A drone's satellite receiver has a compass inside, and the motor leads in the arm below disturb it. Design the post that holds the receiver clear of them.

Datum: the flat top of a plastic saddle on the arm. In it is a brass M6 insert, 8 mm deep, with 9.5 mm to the arm's tube; the column round it is 15 mm across. The receiver is a 62 mm disc, 15 mm high, 45 g, with an M6 hole 10.5 mm deep in its underside. That underside should sit at least 50 mm above the datum.

The post must not be magnetic. Allow for a 20 N sideways knock on the receiver, plus rain and spray. One per machine, 1,000 a year.

Everything here is round, and steel is out because of the compass. I turn the post from 6061-T6 bar and anodise it black, with the threads masked. Bare aluminium corrodes in wet brass, so the lower stud goes in with medium thread lock, which seals the thread and keeps it from shaking loose. The foot is cut first, then the stem on a centre.

The receiver sits 60 mm up. Both ends carry M6 studs, 8.5 mm long: enough to reach through the 8 mm insert, with 5.8 mm of full thread in it, without touching the arm, and short enough for the receiver's 10.5 mm hole.

Each thread ends in a relief, 4.6 mm across and 2 mm long, so that the shoulder seats flat. The lower relief is the weakest section. With no help from the shoulder, 20 N × 69.5 mm / 9.6 mm³ gives 145 MPa, which 6061-T6 bears.

The foot is 13 mm across, to spread that load over the saddle's 15 mm column. From 11 to 44 mm up it tapers to an 8 mm stem, since bending falls towards the top.

CAD program (build123d, mm):

```python
"""Mast. M6 at both ends."""

import math
from build123d import *

MAST_LONG, MAST_FOOT, MAST_D, STUD_LONG = 60, (13, 22), 8, 8.5
MAST_RELIEF = (4.6, 2)
MAST_PROFILE = [(0, -STUD_LONG), (2.3, -STUD_LONG), (3, 0.7 - STUD_LONG), (3, -MAST_RELIEF[1]), (MAST_RELIEF[0] / 2, -MAST_RELIEF[1]), (MAST_RELIEF[0] / 2, 0), (MAST_FOOT[0] / 2, 0), (MAST_FOOT[0] / 2, MAST_FOOT[1] / 2),
                (MAST_D / 2, 2 * MAST_FOOT[1]), (MAST_D / 2, MAST_LONG), (MAST_RELIEF[0] / 2, MAST_LONG), (MAST_RELIEF[0] / 2, MAST_LONG + MAST_RELIEF[1]), (3, MAST_LONG + MAST_RELIEF[1]), (3, MAST_LONG + STUD_LONG - 0.7),
                (2.3, MAST_LONG + STUD_LONG), (0, MAST_LONG + STUD_LONG)]
profile = MAST_PROFILE
rounded = ()
radius = 0.8

with BuildPart() as solid:
    with BuildSketch(Plane.XZ) as section:
        Polygon(*profile, align=None)
        if rounded:
            fillet([corner for corner in section.vertices() if any(math.dist((corner.X, corner.Y), point) < 1e-4 for point in rounded)], radius)
    revolve(axis=Axis.Z)

result = solid.part
```
